- In each bottom corner of a tool grinder's sheet-steel plinth, this part takes the screw that levels the machine and the bolt that anchors it to the floor.
- It lies on the plinth's ledge, which is 2 mm steel sheet.
- Levelling screw: M10 x 25, turned from above. It passes through an 11 mm hole in the ledge.
- Anchor bolt: M10, 32 mm from the levelling screw toward the machine's middle, through a 13.5 mm hole in the ledge.
- Room, from the levelling screw's axis: 27 mm to the bend at the plinth's end wall, 23 mm to that at its side wall, 30 mm to the ledge's open edge, and 62 mm upward.
- Load: the machine weighs an estimated 270 kg. On an uneven floor it may stand on two diagonal screws, so one takes 270 x 9.81 / 2 = 1,324 N.
- Needed: 240 a year.

The ledge can't hold the levelling screw by itself: 2 mm of sheet gives an M10 thread 1.3 turns. A 6 mm plate gives it four. At 1,324 N the thread is then sheared at about 1,324 / (π x 10 x 6 / 2) = 14 MPa.

The plate is 40 x 76 mm, long enough for both holes at their 32 mm pitch. It leaves 10 mm of ledge bare on the open side, where it can be welded, but a weld there alone won't hold: the screw lifts the plate off the ledge, 20 mm from that edge, and would peel the weld open. So the plate must be welded across both ends too; at the end wall 5 mm of flat ledge is left for this. Of the machine's weight, the end next to the screw takes at most 1,324 x 54 / 76 = 941 N, and a run 30 mm long with a throat of 1.4 mm is then stressed to 941 / (30 x 1.4) = 22 MPa. The anchor bolt pulls the plate down against the screw, and adds 32 / 76 of its pull at this end. Fully tightened, at some 20,000 N, it would bring the weld to (941 + 8,421) / (30 x 1.4) = 223 MPa, which is too much. So it must be drawn up only lightly, to about 4 N m: it then pulls with some 2,000 N, and the weld is stressed to (941 + 842) / (30 x 1.4) = 42 MPa. Mild steel S235 welds readily to the plinth's sheet.

The anchor's hole is 11 mm. As the plate lies on top of the ledge, the bolt's head bears on thick steel and not on sheet.

The plate is laser-cut. The levelling screw's hole is then drilled and tapped right through.

CAD program (CadQuery, mm):

```python
"""Foot pad. Takes a levelling screw and an anchor bolt in each corner of the plinth."""

import cadquery as cq

FOOT_PITCH = 32
FOOT_PAD_T = 6

CLEARANCE = {3: 3.4, 3.5: 4, 4: 4.5, 5: 5.5, 6: 6.6, 8: 9, 10: 11, 12: 13.5}

LEVELLING_SCREW_D = 10
LEVELLING_SCREW_AT = (0, FOOT_PITCH / 2)
ANCHOR_AT = (0, -FOOT_PITCH / 2)

pad = (
    cq.Workplane("XY")
    .box(40, 76, FOOT_PAD_T, centered=(True, True, False))
    .edges("|Z")
    .fillet(5)
    .faces(">Z")
    .workplane(origin=(0, 0, 0))
    .pushPoints([LEVELLING_SCREW_AT])
    .hole(LEVELLING_SCREW_D)
    .pushPoints([ANCHOR_AT])
    .hole(CLEARANCE[10])
)

result = pad
```
